A robot separates magnetic beads in a disposable strip of eight wells. Magnets rise beside the wells to hold the beads and drop to free them. The part wanted holds the strip in the deck.

Datum: deck top, middle of the row; y along the row, x towards the magnets.

- Eight wells at 21 mm pitch need bores of 8.1 mm, 30 deep, with their floors 27 below the deck's top.
- The deck is 8 thick, with an opening of 16 x 168 centred on the row.
- The magnets' faces travel vertically in the plane x = 6.5. Raised, their centres are 19 below the deck's top. They should come within 3 mm of the bores.
- Two posts that guide the magnets stand against the deck's underside at x = 12.5, y = ±42. Their top ends have M3 threads and must be held from above. The deck has a 3.4 mm through hole over each post.
- Room above the deck: x from -28 to 37, height 9.
- Spilled liquid should stay on top. Cleaning is with 70% alcohol and UV.
- Volume: 300 a year.

The magnets have to work through the holder's wall, so the wall must be thin and non-magnetic. Steel would draw the field away from the beads. I mill the holder from 6061 aluminium in two set-ups.

The part below the deck is 12 mm wide. That leaves 1.95 mm of wall beside each 8.1 mm bore and a 0.5 mm gap to the moving magnets, which end up 2.45 mm from the bore. The bores are closed by a 4 mm floor, so a leaking well does not drip below the deck.

On top is a 3 mm flange of 36 x 180. It laps the deck's opening by at least 5 mm all round, against spills. It reaches further on the magnet side, 23 mm from the row, to cover the two posts. One countersunk M3 screw at each post goes through flange and deck into the post, so two screws hold both holder and posts, and their heads lie flush for wiping.

The lap alone does not keep a spill on top. Under a dry flange, alcohol creeps to the opening and past the screws, and drips onto the magnets' drive. So I bed the holder on a 2 mm bead of neutral-cure silicone that runs round the opening and outside both screws, with a little more under each screw head. This silicone withstands alcohol and UV and does not corrode aluminium. The screws are tightened while it is wet, so that the flange still comes down to the deck, and what squeezes out is wiped off. It cures for a day before the first cleaning. Whoever takes the holder out later has to cut it free.

CAD program (OpenSCAD, mm):

```openscad
// Strip holder. The deck's top is at z = 172 (DECK_Z); x and y start at the middle of the row.
// Fitted with neutral-cure silicone under the flange and the screw heads (not drawn).

$fn = 96;
eps = 0.01;

DECK_Z = 172;
STRIP_WELLS = [for (k = [0:7]) 21 * k - 73.5];
STRIP_TOP = DECK_Z + 3;
MAGNET_X = 12.5;
POST_YS = [-42, 42];
SCREW_D = 3;
CLEARANCE = 3.4;

module rect(u0, u1, v0, v1, r) {
    translate([u0 + r, v0 + r])
        offset(r = r)
            square([u1 - u0 - 2 * r, v1 - v0 - 2 * r]);
}

module pad(w, h, r) {
    rect(-w / 2, w / 2, -h / 2, h / 2, r);
}

// A through hole with a countersink, its head flush with z = 0
module countersunk_hole(depth) {
    head = 1.12 * SCREW_D;
    translate([0, 0, -depth - eps])
        cylinder(d = CLEARANCE, h = depth + 2 * eps);
    translate([0, 0, -head])
        cylinder(r1 = 0, r2 = head + eps, h = head + eps);
}

difference() {
    union() {
        translate([0, 0, DECK_Z])
            linear_extrude(STRIP_TOP - DECK_Z)
                rect(-13, 23, -90, 90, 5);
        translate([0, 0, STRIP_TOP - 34])
            linear_extrude(DECK_Z - STRIP_TOP + 34 + eps)
                pad(12, 162, 4);
    }

    for (y = STRIP_WELLS)
        translate([0, y, STRIP_TOP - 30])
            cylinder(d = 8.1, h = 30 + eps);

    for (y = POST_YS)
        translate([MAGNET_X, y, STRIP_TOP])
            countersunk_hole(STRIP_TOP - DECK_Z);
}
```
